- Open hull of a pool-cleaning robot. Datum: front axle centre; x sideways, y rearward, z up, in mm.
- Motor box: stands at z −26, y 18 to 150; side screws at y 131, z 55. Its shaft bosses, 20 across, at y 42.7, z 11.5, come down through the hull's sides; the shafts end at x ±120.5.
- Filters: foot 200 × 111, centred at y 232, z −26. Inlet 170 × 25 from y 195.
- Gear housings: faces at x ±105; screws at (y, z) −12, 36; 70, 21; 70, −20; 274, 21; 274, −18.
- Brushes sweep radius 44.8 round (−20.9, −34.7) and 46.5 round (340, 0).
- Upper shell lands at (±60, 7, 60) and (±70, 302, 100), and lifts with 175 N. Its skirt, 2.5 thick, overlaps the hull's rim from outside.
- Belly z −34: plate screws at x ±78, y 84, 165, 234; brush supports at x 0, y 42, 56, 264, 278; drain flaps 62 × 40 at x ±45, y 265, on 3 mm pegs at x ±25 and ±65, y 250.5.
- Pumps suck from the hull. Chlorinated water. 20,000 a year.

The hull joins parts on every side, so I mould it in ABS with 3 mm walls, and let slides form the screw spigots on its flanks.

- The box stands on three ribs 5 mm above the inner floor. The filters stand on the inlet's collar and short ribs, and water runs past these short ribs' ends to the drains. It runs past the box's three ribs too: they are 190 mm long, which leaves 6 mm free at each end, and the box's foot is only 185 mm wide. From wall to wall, they would hold back water 5 mm deep, up to 0.11 litre.
- Four hollow towers meet the upper shell and take the pull of a lift. Their screws go in from below, through the brush tunnels.
- The tunnels have radii of 46.5 and 48 mm, so the brushes clear them by at least 1.5 mm.
- Since the pumps suck from the hull, a lip runs round the rim and a fence round each shaft slot.
- Each drain is five slots 7 mm wide. The bars between them stop the suction from pulling the flap in.

The part in CadQuery (millimetres):

```python
"""Tub."""

import math
import cadquery as cq

WALL = 2.5
DRAFT = 1.0
DEEP_DRAFT = 0.6
SEAM = 0.15  # between the shells round the pumps' suction room; where they touch, the thinner one gives
WHEELBASE = 340
PILOT = 2.8
CLEAR = 3.9
BOSS = 7.5
WELL = 8.4  # bore that takes a screw's head and the driver
WAIST_LINE = [(0, -14), (35, -14), (72, -14), (103, -7), (121, 7), (127, 42), (128, 100), (128, 200), (129, 290), (128, 321), (111, 329), (60, 330), (0, 330)]
WAIST_Z, WAIST_RISE = 114, 0.035  # the joint of handle underside and nose shell rises toward the rear
LIP_LINE = [(0, -71, 44), (45, -70, 44), (86, -60, 45), (114, -45, 54), (126, -14, 71), (130, 35, 76), (131, 100, 84), (131, 200, 97), (132, 290, 112), (132, 324, 117), (113, 333, 119), (60, 334, 119), (0, 334, 119)]
NOSE_RINGS = [((0.02, 0.26), (0.2, 0.26), 0.26), ((0.13, 0.31), (0.5, 0.34), 0.33), ((0.5, 0.62), (0.8, 0.62), 0.62), ((0.85, 0.94), (0.95, 0.92), 0.92)]
SCOOP = [(103, -44), (115, -6), (127, 8)]  # plan of the flat and the step at each corner of the nose
SCOOP_FLOOR = [(112, -36, 59), (126, 6, 74), (116, -6, 78)]
TOWERS = [(60, 7, 60), (70, 302, 100)]
TUB_WALL, TUB_X, BELLY_Z, STEP_Z, REST_Z = 3, 105, -34, 39, -26
TUB_FRONT = [(BELLY_Z, -38, -33), (80, -69, -40)]  # z, y in the middle, y at the sides
TUB_WIDE = [(STEP_Z, 124.5, 312), (125, 126.5, 328)]  # z, half width, rear
TUB_SHOULDER_Y, TUB_CORNER, TUNNEL_R = 9, 22, (46.5, 48)
TUB_EDGE = [(-80, 43), (-57, 43), (-45, 51), (-39, 54.5), (-30, 63), (-4, 71), (34, 76), (85, 84), (190, 98), (285, 113), (335, 119)]  # its rim, inside the skirt
SIDE_SCREW, SIDE_SEAT_X = (131, 55), 125
TUB_RIBS, TUB_RIB_L, GUIDE_RIB_X, GUIDE_RIB_H = (70, 112, 146), 190, 60, 8  # the dry box's ribs end 6 short of the walls, to let the water past
FILTER_RIBS, CORNER_RIB = [(0, 181, 120), (0, 246, 120)], (84, 283, 16)  # x, y, length: the water runs past their ends to the drains
INLET, SPIGOT_T, SPIGOT_H = (85, 195, 220), 1.2, 4  # half length, front, rear; its spigot in the fine filter
PLATE_SCREWS = [(78, 84), (78, 165), (78, 234)]
DRAIN_X, DRAIN_Y, DRAIN_SLOT, DRAIN_SLOTS, DRAIN_PITCH = 45, 271, (7, 16), 5, 10.5
PEG_Y = 250.5
PEG_PITCH = 40
PEG_D = 3
FRONT_FOOT = (42, 56)
REAR_FOOT = (278, 264)
HOUSING_X = 139
DRUM_R, TAIL_R, TAIL_LIFT, BAR_TOP, BAR_BOTTOM = 65, 41, 5, 36, (-57, -32)
BRUSH_ANGLE = 239  # of its axis round the front axle, from the rear upward
MODULE = 1.5
RING_TEETH = 72
PINION_TEETH = 13
BRUSH_TEETH = 18
PINION_ANGLE = 15
HOUSING_SCREWS, SPIGOT_X = [(-12, 36), (70, 21), (70, -20), (274, 21), (274, -18)], 113
SEAL_BOSS = 20
DRIVE_END = 120.5
FILTER = (102, 174.6, 289.4)
FILTER_Z = 154


def tan(degrees):
    return math.tan(math.radians(degrees))


def polar(radius, degrees):
    return radius * math.cos(math.radians(degrees)), radius * math.sin(math.radians(degrees))


PINION_AT = polar(MODULE * (RING_TEETH - PINION_TEETH) / 2, PINION_ANGLE)
BRUSH_AT = polar(MODULE * (RING_TEETH - BRUSH_TEETH) / 2, BRUSH_ANGLE)


def both(points):
    """These points and their twins on the left."""
    return [(side * p[0], *p[1:]) for p in points for side in (1, -1)]


def group(shapes):
    """Several shapes on one workplane."""
    return cq.Workplane().newObject(shapes)


def polygon(points, z=0.0, radius=0.0):
    """A closed outline at height z, with rounded corners."""
    wire = cq.Wire.makePolygon([cq.Vector(x, y, z) for x, y in points], close=True)
    return wire.fillet2D(radius, wire.Vertices()) if radius else wire


def inset(points, by):
    """A counter-clockwise polygon with every side moved inward."""
    moved = []
    for a, b, c in zip(points[-1:] + points[:-1], points, points[1:] + points[:1]):
        u = cq.Vector(b[0] - a[0], b[1] - a[1], 0).normalized()
        v = cq.Vector(c[0] - b[0], c[1] - b[1], 0).normalized()
        way = cq.Vector(-u.y - v.y, u.x + v.x, 0) * (by / (1 + u.dot(v)))
        moved.append((b[0] + way.x, b[1] + way.y, *b[2:]))
    return moved


def rectangle(x0, x1, y0, y1):
    return [(x0, y0), (x1, y0), (x1, y1), (x0, y1)]


def centred(x, y, width, length):
    return rectangle(x - width / 2, x + width / 2, y - length / 2, y + length / 2)


def prism(points, z0, z1, draft=0.0, radius=0.0):
    """A polygon at z0 drawn to z1, narrowing by the draft on the way."""
    less = abs(z1 - z0) * tan(draft)
    return cq.Solid.makeLoft([polygon(points, z0, radius), polygon(inset(points, less), z1, radius and max(radius - less, 0.3))], True)


def pin(d, z0, z1, draft=0.0, at=(0, 0)):
    """A round of diameter d at z0 drawn to z1, narrowing by the draft on the way."""
    height = abs(z1 - z0)
    if draft:
        solid = cq.Solid.makeCone(d / 2, d / 2 - height * tan(draft), height)
    else:
        solid = cq.Solid.makeCylinder(d / 2, height)
    return solid.moved(cq.Location(cq.Plane((*at, z0), (0.6, 0.8, 0), (0, 0, z1 - z0))))


def pilot(d, mouth, end, at):
    """The cored hole for a thread-forming screw."""
    return pin(d, mouth, end, DEEP_DRAFT, at)


def across(points, x0=-220, x1=220):
    """A side view (y, z) drawn across the body from x0 to x1."""
    return cq.Workplane("YZ", origin=(x0, 0, 0)).polyline(points).close().extrude(x1 - x0).val()


def sideways(shape, side=1):
    """What was drawn in a side view (x: rearward, y: upward, z: outward), set on the right or the left."""
    placed = shape.moved(cq.Location(cq.Plane.named("YZ")))
    return placed if side > 0 else placed.mirror("YZ")


def whole(half):
    """The control polygon of a symmetric outline from its right half."""
    return half + [(-p[0], *p[1:]) for p in half[-2:0:-1]]


def level(half, z, by=0.0):
    """A right half moved inward, at height z (a number, or a rule of y)."""
    return [(p[0], p[1], z(p[1]) if callable(z) else z) for p in inset(whole(half), by)[: len(half)]]


def ring(half):
    """A smooth symmetric outline: the cubic spline of that control polygon, as a right and a left edge."""
    p = [cq.Vector(*q) for q in whole(half)]
    spots = [(p[k - 1] + p[k] * 4 + p[(k + 1) % len(p)]) * (1 / 6) for k in range(len(p))]
    ways = [(p[(k + 1) % len(p)] - p[k - 1]) * 0.5 for k in range(len(p))]
    n = len(half) - 1
    return cq.Wire.assembleEdges(
        [
            cq.Edge.makeSpline(
                [spots[k % len(p)] for k in range(a, a + n + 1)],
                tangents=[ways[a], ways[(a + n) % len(p)]],
                parameters=[float(k) for k in range(n + 1)],
                scale=False,
            )
            for a in (0, n)
        ]
    )


def skin(*bands):
    """A solid through bands of wires, each band smooth, with a crease from band to band. The first and last wire are flat."""
    faces = [face for band in bands for face in cq.Solid.makeLoft(band, len(band) == 2).Faces()]
    ends = [cq.Face.makeFromWires(bands[0][0]), cq.Face.makeFromWires(bands[-1][-1])]
    return cq.Solid.makeSolid(cq.Shell.makeShell([ends[0], *faces, ends[1]])).fix()


def waist_z(y):
    return WAIST_Z + WAIST_RISE * y


def nose_body(wall):
    """The room in nose and flanks, inside a wall."""
    top = level(WAIST_LINE, waist_z, 1)
    lines = [top]
    for front, corner, flank in NOSE_RINGS:
        shares = [front] * 3 + [tuple((3 * f + c) / 4 for f, c in zip(front, corner)), corner] + [(flank, flank)] * (len(top) - 5)
        lines.append([(a[0] + (b[0] - a[0]) * out, a[1] + (b[1] - a[1]) * out, a[2] + (b[2] - a[2]) * down) for a, b, (out, down) in zip(top, LIP_LINE, shares)])
    lines += [LIP_LINE, level(LIP_LINE, 25, -1.6)]
    drops = [1, 1, 0.9, 0.6, 0.7, 0.6, 0.4]
    lines = [[(x, y, z - wall * drop) for x, y, z in inset(whole(line), wall)[: len(line)]] for line, drop in zip(lines, drops)]
    lines[0] = level(WAIST_LINE, lambda y: waist_z(y) - wall, 1 + 0.94 * wall)
    waist, neck, shoulder, bulge, brim, lip, hem = map(ring, lines)
    return skin([waist, neck], [neck, shoulder], [shoulder, bulge, brim], [brim, lip], [lip, hem])


def nose_cuts(wall):
    """What lies behind the scoops at the corners."""
    plan = inset([SCOOP[0], (150, SCOOP[0][1]), (150, SCOOP[-1][1]), *SCOOP[:0:-1]], -wall)
    a, b, c = (cq.Vector(*p) for p in SCOOP_FLOOR)
    up = (b - a).cross(c - a).normalized()
    above = cq.Workplane(cq.Plane(origin=(a - up * wall).toTuple(), normal=up.toTuple())).rect(400, 400).extrude(200).val()
    scoop = prism(plan, 45, 125, -1).intersect(above)
    return [scoop, scoop.mirror("YZ")]


def below(edge):
    return across([*edge, (edge[-1][0], -120), (edge[0][0], -120)])


def tub_body(wall=0.0):
    """The tub before its rim is trimmed; with a wall, the room in it."""
    sections = []
    for z, middle, side in TUB_FRONT:
        x = TUB_X + 1
        sections.append(
            cq.Workplane(origin=(0, 0, z + wall))
            .moveTo(-x, side + wall)
            .threePointArc((0, middle + wall), (x, side + wall))
            .lineTo(x, 307 - wall)
            .lineTo(-x, 307 - wall)
            .close()
            .val()
        )
    section = [(way * (TUB_X - wall + (z - DRUM_R) * tan(DEEP_DRAFT)), z) for way, z in ((-1, -50), (1, -50), (1, 100), (-1, 100))]
    sides = cq.Workplane("XZ", origin=(0, -100, 0)).polyline(section).close().extrude(-450).val()
    narrow = cq.Solid.makeLoft(sections, True).intersect(sides)
    wide = cq.Solid.makeLoft([polygon(rectangle(wall - x, x - wall, TUB_SHOULDER_Y + wall - (z - STEP_Z) * tan(DRAFT), rear - wall), z + wall, TUB_CORNER - wall) for z, x, rear in TUB_WIDE], True)
    wide = wide.cut(sideways(pin(2 * (DRUM_R + 1 + wall), -150, 150)))
    front = sideways(pin(2 * (TUNNEL_R[0] + wall), -150, 150, at=BRUSH_AT))
    r = TUNNEL_R[1] + wall
    (y, z), foot = polar(r, 180 - DRAFT), WHEELBASE - r - 60 * tan(DRAFT)
    rear = (
        cq.Workplane("YZ", origin=(-150, 0, 0))
        .moveTo(WHEELBASE + r, 0)
        .threePointArc((WHEELBASE, r), (WHEELBASE + y, z))
        .lineTo(foot, -60)
        .lineTo(WHEELBASE + r, -60)
        .close()
        .extrude(300)
        .val()
    )
    return narrow.fuse(wide).cut(front, rear)


def rim_lip():
    """The lip that follows the skirt's inside all round the tub's rim, so that the pumps draw through the filters. What seams are left
    add up to about 470 mm2 (rim 200, lid 100, panel 75, shaft slots 60, handle 35), against the inlet's 4250."""
    room = nose_form(WALL + SEAM).intersect(below(TUB_EDGE))
    tops = [face for face in room.Faces() if face.geomType() == "PLANE" and face.normalAt().z > 0.6]
    return [cq.Solid.extrudeLinear(face, cq.Vector(0, 0, -WALL)) for face in tops]


def housing_body(wall):
    """Drum, bar and tail of a gear housing in the side view, moved inward by a wall."""
    z0, z1 = HOUSING_X + wall, TUB_X + 1.2 * wall
    drum = pin(2 * (DRUM_R - wall), z0, z1, 2.5)
    tail = pin(2 * (TAIL_R - wall), z0, z1, 2.5, (WHEELBASE, TAIL_LIFT))
    bar = prism(inset([(0, BAR_BOTTOM[0]), (WHEELBASE, BAR_BOTTOM[1]), (WHEELBASE, BAR_TOP), (0, BAR_TOP)], wall), z0, z1, 2.5)
    return drum.fuse(tail, bar)


def well(at, z0, seat, wall=0.0):
    """A sunk seat for a screw: its bore from z0 to under the seat, or with a wall the cup round it."""
    end = seat + (wall - WALL) * math.copysign(1, seat - z0)
    return pin(WELL + 1.7 * wall - 0.4, end, z0, -DEEP_DRAFT, at)


def shaft_slot(more=0.0):
    """The way down through the tub's side for a drive shaft, in the side view."""
    y, z = PINION_AT
    r, x0, x1 = SEAL_BOSS / 2 + 0.6 + more, TUB_X - 5, DRIVE_END + 0.7 + more
    wide = r + 80 * tan(DRAFT)
    return (
        cq.Workplane(origin=(0, 0, x0))
        .moveTo(y - r, z)
        .threePointArc((y, z - r), (y + r, z))
        .lineTo(y + wide, z + 80)
        .lineTo(y - wide, z + 80)
        .close()
        .extrude(x1 - x0)
        .val()
    )


def inlet(z0, z1, more=0.0, draft=0.0):
    half, front, rear = INLET
    return prism(rectangle(-half - more, half + more, front - more, rear + more), z0, z1, draft, 4 + more)


def filter_line(depth, z):
    """The outline of the nested filters at height z, so far inside the fine one's outside."""
    half, front, rear = FILTER
    return inset(rectangle(-half, half, front, rear), depth + (FILTER_Z - z) * tan(DEEP_DRAFT))


FILTER_Y = (FILTER[1] + FILTER[2]) / 2
DRAIN_PEGS = both([(DRAIN_X + way * PEG_PITCH / 2, PEG_Y) for way in (1, -1)])


def nose_form(wall):
    return nose_body(wall).cut(*nose_cuts(wall))


tub = (
    cq.Workplane(obj=tub_body())
    .union(group(rim_lip()))
    .cut(group([tub_body(TUB_WALL)]))
    .intersect(group([below(TUB_EDGE)]))
)
floor = BELLY_Z + 1
inside = tub_body(1)

# Towers for the screws of the upper body, reached through the brush tunnels
tub = tub.union(group([well((x, y), BELLY_Z, z, WALL).intersect(inside) for x, y, z in both(TOWERS)]))
tub = tub.cut(group([cut for x, y, z in both(TOWERS) for cut in (well((x, y), BELLY_Z, z), pin(CLEAR, z - 4, z + 1, at=(x, y)))]))

# Ribs that carry the dry box and the filters, the inlet's collar and the bosses of the underside
tub = tub.union(group([prism(centred(0, y, TUB_RIB_L, 2), floor, REST_Z, DRAFT) for y in TUB_RIBS]))
tub = tub.union(group([prism(centred(x, y, length, 2), floor, REST_Z, DRAFT) for x, y, length in FILTER_RIBS + both([CORNER_RIB])]))
tub = tub.union(group([inlet(floor, REST_Z, 3, DRAFT), inlet(REST_Z, REST_Z + SPIGOT_H, SPIGOT_T, DRAFT)]))

# Eight ribs with a lead-in locate the filters' foot
(half, rear), top = filter_line(-0.3, REST_Z + GUIDE_RIB_H)[2], REST_Z + GUIDE_RIB_H
for turn, reach, apart in ((0, rear - FILTER_Y, GUIDE_RIB_X), (90, half, GUIDE_RIB_X / 2)):
    rib = across([(reach - 0.15, floor), (reach + 5, floor), (reach + 4.5, top + 3), (reach + 2, top + 3), (reach, top)], -2, 2)
    rib = rib.intersect(prism(centred(0, reach, 2, 20), floor, top + 4, DRAFT))
    places = [cq.Location((0, FILTER_Y, 0), (0, 0, 1), turn + way) * cq.Location((x, 0, 0)) for way in (0, 180) for x in (apart, -apart)]
    tub = tub.union(group([rib.moved(place).intersect(inside) for place in places]))

bosses = both(PLATE_SCREWS) + [(0, y) for y in FRONT_FOOT + REAR_FOOT]
tub = tub.union(group([pin(BOSS, REST_Z - 0.5, floor, -DRAFT, p) for p in bosses]))
tub = tub.cut(group([pilot(PILOT, BELLY_Z, REST_Z, p) for p in bosses]))
tub = tub.cut(group([inlet(BELLY_Z - 1, REST_Z + SPIGOT_H + 1, 0, DRAFT)]))

# Drains, barred so that the suction can't pull their flaps in, and holes for the flaps' pegs
drains = (
    cq.Workplane(origin=(0, 0, BELLY_Z))
    .pushPoints([(x + (k - (DRAIN_SLOTS - 1) / 2) * DRAIN_PITCH, y) for x, y in both([(DRAIN_X, DRAIN_Y)]) for k in range(DRAIN_SLOTS)])
    .rect(*DRAIN_SLOT)
    .extrude(TUB_WALL + 1)
    .edges("|Z")
    .fillet(2)
)
tub = tub.cut(drains)
tub = tub.cut(group([pin(PEG_D + 0.4, BELLY_Z - 1, REST_Z, at=p) for p in DRAIN_PEGS]))

# A fence round each drive shaft's slot, which the gear housing shuts
under = pin(2 * DRUM_R + 4, TUB_X - 2, SIDE_SEAT_X).fuse(prism(rectangle(0, 100, 0, STEP_Z + 1), TUB_X - 2, SIDE_SEAT_X))
fence = shaft_slot(2).intersect(under).cut(housing_body(-SEAM))
room = tub_body(1.5)
tub = tub.union(group([sideways(fence, side).cut(room) for side in (1, -1)]))

for side in (1, -1):
    # Spigots for a gear housing, the seat of the dry box's screw and the slot for a drive shaft
    tub = tub.union(group([sideways(pin(BOSS, SPIGOT_X, TUB_X - 2, -DRAFT, p), side) for p in HOUSING_SCREWS]))
    tub = tub.union(group([sideways(pin(12, SIDE_SEAT_X - 1.5, SIDE_SEAT_X + 2, 12, SIDE_SCREW), side)]))
    holes = [pilot(PILOT, SPIGOT_X, TUB_X - 5, p) for p in HOUSING_SCREWS]
    holes += [pin(CLEAR, SIDE_SEAT_X - 5, SIDE_SEAT_X + 1, at=SIDE_SCREW), pin(7.6, SIDE_SEAT_X, SIDE_SEAT_X + 3, -5, SIDE_SCREW)]
    tub = tub.cut(group([sideways(cut, side) for cut in holes + [shaft_slot()]]))

result = tub
```
